The hip belt of a worn machine has a cloth wing on each side. This lining goes inside the left one, against the wearer.

- The wing is 2 mm cloth. From the middle of the back it runs 187 mm sideways, turns forward on a 67 mm radius, runs 167 mm forward, and turns in on a 60 mm radius for the last 43 mm. Lengths are to the corners.
- Its height is 130 mm from the back round the rear corner, 104 mm at the front corner and 82 mm at the front tip. The top edge falls 46 mm on the way, and the bottom edge rises 2 mm.
- Two rivet heads stand 2.4 mm proud of its inner face at the back.
- A lumbar pad is glued over the rear part. Its top stands 56 mm above the wing, in front of the back plate that the wing is riveted to.
- The belt is worn for two hours at a time, over clothing.
- 40 a year.

The rivet heads and the cloth's edge are what a wearer would feel. A 10 mm layer of foam leaves 7.6 mm over the heads, and the same thickness everywhere gives the lumbar pad an even base as far up as the wing goes. With the wing's outline alone, the top 56 mm of the lumbar pad has nothing behind it: 2 + 10 = 12 mm is left open to the back plate, and the pad tips into that gap over the lining's edge. So the lining goes on above the wing with a piece 12 mm thick, cut just inside the lumbar pad's outline. This one fills the left half, and the right lining, its mirror image, the other. The plate has a window 92 mm wide there, which ends 20 mm below the lumbar pad's top; the piece is glued to the plate beside and above it. It stops 3 mm below the end of the shoulder strap, which is screwed to the plate, so up to 12 mm of the lumbar pad's edge stays open at that place.

Below that piece, the pad has the wing's own outline, 130 mm high at the back and 82 mm at the tip, so no bare cloth edge presses on the hip.

I cut it flat from 10 mm sheet and the piece above the wing from 12 mm, glue the two edge to edge, flush on the wearer's side, and glue them in with the wing held bent. At the rear corner the foam's outer face has a radius of 66 mm, so its inner face is squeezed by 10 / 66 = 15%; at the front corner it is 17%. Foam accepts both, and no mould is needed for 40 a year.

One line of stitching runs along the inner face.

The model, in OpenSCAD:

```openscad
// Left wing pad. The origin lies midway between the hip joints; x points backward,
// y to the wearer's right, z up. The wing starts at the middle of the back, at x = 156.8.

$fn = 180;
eps = 0.1;

STRAP_T = 2;
RAIL_X = [159, 173];
STITCH = 0.3;
BACK_T = 1.2;
WING_T = 10;
BACK_X = RAIL_X[0] - BACK_T;
WING = [[BACK_X - STRAP_T / 2, -1], [BACK_X - STRAP_T / 2, -188, 67], [-10, -188, 60], [-43, -160]];  // (x, y, radius)
WING_EDGES = [[-48, 82], [-48, 82], [-48, 56], [-46, 36]];  // (low, high) at each point of the wing
LUMBAR_BACKING = [[-1, 138], [-34, 138], [-78, 129], [-81, 117], [-105, 117], [-116, 104]];  // (y, top) of the piece above the wing; it passes below the shoulder strap's end
backing_t = WING_T + STRAP_T;  // fills the lumbar pad's gap to the back plate
WING_FACE = WING_T + STRAP_T / 2;  // depth of the pad's inner face inside the wing's path

// The wing's two bends and its slanting tip
back_r = WING[1][2];
front_r = WING[2][2];
tip = [WING[3][0] - WING[2][0], WING[3][1] - WING[2][1]];
turn = atan2(tip[1], -tip[0]);
bend_l = front_r * tan(turn / 2);
tip_l = norm(tip) - bend_l;
back_c = [WING[1][0] - back_r, WING[1][1] + back_r];
front_c = [WING[2][0] + bend_l, WING[2][1] + front_r];

function polar(r, a) = r * [cos(a), sin(a)];

// The wing's path, moved inward by depth and lengthened by over at both ends
function inside(depth, over = 0) = let (steps = ceil($fn / 4)) concat(
    [[WING[0][0] - depth, WING[0][1] + over]],
    [for (i = [0:steps]) back_c + polar(back_r - depth, -90 * i / steps)],
    [for (i = [0:steps]) front_c + polar(front_r - depth, -90 - turn * i / steps)],
    [[WING[3][0], WING[3][1]] - polar(depth, -90 - turn) + polar(over, 180 - turn)]
);

// Plan of a layer of the wing between two depths
module layer(outer, inner, over = 0) {
    a = inside(outer, over);
    b = inside(inner, over);
    polygon(concat(a, [for (i = [len(b) - 1:-1:0]) b[i]]));
}

module wing() {
    low = WING_EDGES[0][0];
    high = WING_EDGES[0][1];
    front = WING_EDGES[2];
    end = WING_EDGES[3];

    difference() {
        translate([0, 0, low])
            linear_extrude(high - low)
                layer(STRAP_T / 2, WING_FACE);

        // top edge, falling along the side
        rotate([90, 0, 0])
            linear_extrude(200)
                polygon([
                    [back_c[0], high], [front_c[0], front[1]], [WING[3][0] - 10, front[1]],
                    [WING[3][0] - 10, high + 1], [back_c[0], high + 1]
                ]);

        // both edges of the tip, their slopes carried on past its end
        translate([front_c[0], front_c[1], 0])
            rotate([0, 0, 180 - turn])
                rotate([90, 0, 0])
                    linear_extrude(2 * front_r, center = true) {
                        polygon([
                            [0, front[1]], [2 * tip_l, 2 * end[1] - front[1]],
                            [2 * tip_l, high + 1], [0, high + 1]
                        ]);
                        polygon([
                            [0, front[0]], [2 * tip_l, 2 * end[0] - front[0]],
                            [2 * tip_l, low - 1], [0, low - 1]
                        ]);
                    }
    }
}

module lumbar_backing() {
    bottom = WING_EDGES[0][1];
    last = LUMBAR_BACKING[len(LUMBAR_BACKING) - 1];

    translate([BACK_X - backing_t, 0, 0])
        rotate([90, 0, 90])
            linear_extrude(backing_t)
                polygon(concat([[LUMBAR_BACKING[0][0], bottom]], LUMBAR_BACKING, [[last[0], bottom]]));
}

// A line of stitching, engraved.
module seam() {
    linear_extrude(STITCH, center = true)
        layer(WING_FACE - STITCH, WING_FACE + STITCH, eps);
}

difference() {
    union() {
        wing();
        lumbar_backing();
    }
    seam();
}
```
